Background: a cable reel with two side plates is bolted between two brackets that are welded to a cart's frame. Welding moves the brackets, so a gap is left on each side and has to be filled.

What the part must do:
- Fill a nominal 3 mm gap, and be easy to supply in other thicknesses.
- Let two M16 bolts pass, 240 mm apart on a level line.
- Bear over the area where the plates overlap: from 30 mm below the bolts' line to 30 mm above it. The reel's side plate is 320 mm wide, centred on the bolts.
- Stay flat under the bolts' clamping; the heavier side carries about 1,000 N of the reel's weight.
- Resist rust between painted faces.

Two go in each cart, 120 a year.

Without a filler, the bolts would pull the reel's side plates outward and tilt its bearings. One flat plate over both bolts fills the gap evenly and can't turn or drop out singly, as loose washers could.

It is laser cut from 3 mm S235 sheet. Another gap needs only another sheet thickness with the same outline.

The height is 60 mm, the whole overlap of the two plates. The length of 290 mm stays 15 mm inside each edge of the 320 mm side plate, so no corner stands out. Corners are rounded to 10 mm.

The two holes are 17.5 mm, clearance for M16. The reel's weight is held by friction under the bolts, which the shim passes on from face to face. Zinc plating keeps rust off and adds only a few hundredths of a millimetre.

The model, in build123d:

```python
"""Reel shim. Heights (y, upward) count from the axis of the reel's shaft, 205 mm below the bolts' line; a cheek is a side plate of the reel."""

from build123d import *

SHEET = 3
CLEAR = {4: 4.5, 5: 5.5, 6: 6.6, 8: 9, 10: 11, 12: 13.5, 16: 17.5, 24: 25}  # clearance holes by thread
CHEEK_W = 320
CHEEK_UP = 235
BRACKET_BOLTS = 240
BRACKET_UP = 205
CUT = Mode.SUBTRACT
BRACKET_HOLES = [(BRACKET_BOLTS / 2, BRACKET_UP), (-BRACKET_BOLTS / 2, BRACKET_UP)]

with BuildPart() as shim:
    with BuildSketch():
        with Locations((0, BRACKET_UP)):
            RectangleRounded(CHEEK_W - 30, 2 * (CHEEK_UP - BRACKET_UP), 10)
        with Locations(*BRACKET_HOLES):
            Circle(CLEAR[16] / 2, mode=CUT)
    extrude(amount=SHEET)

result = shim.part
```
